A lithium cell, 18.6 mm across, 68 mm long and 46 g, has to lie over a robot's main board, safe from children's probing. Origin: the cell's middle, x along its axis, z up.

The board's upper face is at z −14.5, with small parts up to 3 mm high on it. Holes at (±22, ±6) lead to bosses beneath for 2.2 × 8 tapping screws with 4.2 mm heads, driven from above.

A USB socket stands at −x, with its nearest edge at y −10.5, z −3.8. Brick pins, and anything a child pokes, come in through the robot's side walls toward the cell's ends; keep everything within x ±35.5 so that the pins have room.

A separate cover closes the upper half. It is 68.1 mm long, and its two 2.2 × 8 screws go down at (0, ±13.6) with its lugs resting at z 0.

The cell is changed after some years. 20,000 a year.

The cell's ends are what a poked wire could reach, so the trough has full-height end walls, 1.2 mm thick at the parting line. They make it 70.7 mm long, inside the ±35.5 mm limit.

It is an ABS moulding with a straight pull, parted at the cell's axis. The trough's wall is 1.4 mm, and its 10.9 mm outer radius just passes the USB socket's edge. The cell has 0.2 mm of play, except at two narrow saddles that touch it.

Four feet, 7.2 mm across, lift the trough clear of the parts on the board. They are hollow, with 2 mm left under the screw heads, and a driver reaches them through the empty trough. With the cell in, nobody can undo them.

Two bosses at y ±13.6, joined to the trough by a web, take the cover's screws.

The part in build123d (millimetres):

```python
"""Cell holder."""

import functools
import math
from build123d import *

UP = (Align.CENTER, Align.CENTER, Align.MIN)
DOWN = (Align.CENTER, Align.CENTER, Align.MAX)
SIDES = (1, -1)
DRAFT = 0.6
SLOPE = math.tan(math.radians(DRAFT))
PILOT_D = 1.7
BOSS_D = 4.6
BOARD_HOLE_D = 2.4
BOSS_FLOOR = 1.3
BOARD_T = 1.6
MAIN_Z = 15.4  # underside
MAIN_TOP = MAIN_Z + BOARD_T
RIB_T = 1.5
CELL_D = 18.6
CELL_L = 68
CELL_Y = -3  # as far forward as the USB-B socket allows
CELL_Z = 31.5
TROUGH_PLAY = 0.2
TROUGH_WALL = 1.4
TROUGH_END = 1.2  # shields the cell's ends from the pin holes, and leaves a pin its 7.2 of depth
SADDLE_X = 12
HOLDER_FEET = (44, 12)  # apart in x and y
HOLDER_SCREWS = [(sx * HOLDER_FEET[0] / 2, CELL_Y + sy * HOLDER_FEET[1] / 2) for sx in SIDES for sy in SIDES]
HOLDER_FOOT = 2
FOOT_D = 7.2
WELL_D = 4.8
COVER_SCREW_Y = 13.6
COVER_BOSS_H = 8


@functools.cache
def slab(width, length, z0, z1, draft=DRAFT):
    """A drafted block, width by length at z0, that narrows toward z1."""
    with BuildPart() as block:
        with BuildSketch(Plane((0, 0, z0), x_dir=(1, 0, 0), z_dir=(0, 0, z1 - z0))):
            Rectangle(width, length)
        extrude(amount=abs(z1 - z0), taper=draft)
    return block.part


@functools.cache
def pilot_hole(depth, d=PILOT_D):
    """A cored hole for a tapping screw, with its lead-in, from z = 0 down."""
    lean = depth * SLOPE / 2
    with BuildPart() as hole:
        Cone(d / 2 - lean, d / 2 + lean, depth, align=DOWN)
        Cone(d / 2, d / 2 + 0.3 + lean, 0.3 + lean, align=DOWN)
    return hole.part


TROUGH_BORE = CELL_D / 2 + TROUGH_PLAY
TROUGH_R = TROUGH_BORE + TROUGH_WALL
TROUGH_L = CELL_L + 0.3
FOOT_Z = MAIN_TOP - CELL_Z
FEET = [(x, y - CELL_Y) for x, y in HOLDER_SCREWS]
COVER_SCREWS = [(0, s * COVER_SCREW_Y) for s in SIDES]


@functools.cache
def cell_bore():
    """The cell's room, which two saddles narrow until they touch it."""
    with BuildPart() as bore:
        Cylinder(TROUGH_BORE, 2 * CELL_L, rotation=(0, 90, 0))
        with GridLocations(2 * SADDLE_X, 0, 2, 1):
            Box(TROUGH_WALL, 2 * CELL_D, 2 * CELL_D, mode=Mode.SUBTRACT)
        Cylinder(CELL_D / 2, CELL_L, rotation=(0, 90, 0))
    return bore.part


@functools.cache
def trough_room():
    """The bore and all above its middle, between the end walls."""
    reach = TROUGH_R + 1
    with BuildPart() as room:
        add(cell_bore())
        Box(2 * CELL_L, 4 * reach, reach, align=UP)
        add(slab(TROUGH_L + 2 * reach * SLOPE, 4 * reach, reach, -reach), mode=Mode.INTERSECT)
    return room.part


length, foot_h = TROUGH_L + 2 * TROUGH_END, -FOOT_Z - 4.3
with BuildPart() as holder:
    for way in SIDES:
        add(slab(length, 2 * CELL_D, 0, way * CELL_D))
    Cylinder(TROUGH_R, 2 * CELL_L, rotation=(0, 90, 0), mode=Mode.INTERSECT)
    with Locations(*[(x, y, FOOT_Z) for x, y in FEET]):
        Cone(FOOT_D / 2 - foot_h * SLOPE, FOOT_D / 2, foot_h, align=UP)
    # bosses for the cover's screws, each on a web
    with Locations(*COVER_SCREWS):
        Cone(BOSS_D / 2, BOSS_D / 2 + COVER_BOSS_H * SLOPE, COVER_BOSS_H, align=DOWN)
    add(slab(RIB_T, 2 * COVER_SCREW_Y, 0, -COVER_BOSS_H))
    add(trough_room(), mode=Mode.SUBTRACT)
    with Locations(*COVER_SCREWS):
        add(pilot_hole(COVER_BOSS_H - BOSS_FLOOR), mode=Mode.SUBTRACT)
    # the feet are hollow for the screws' heads
    with Locations(*[(x, y, FOOT_Z) for x, y in FEET]):
        Cylinder(BOARD_HOLE_D / 2, HOLDER_FOOT, align=UP, mode=Mode.SUBTRACT)
        with Locations((0, 0, HOLDER_FOOT)):
            Cone(WELL_D / 2 - 0.1, WELL_D / 2 + 0.05, -FOOT_Z - HOLDER_FOOT, align=UP, mode=Mode.SUBTRACT)

result = holder.part
```
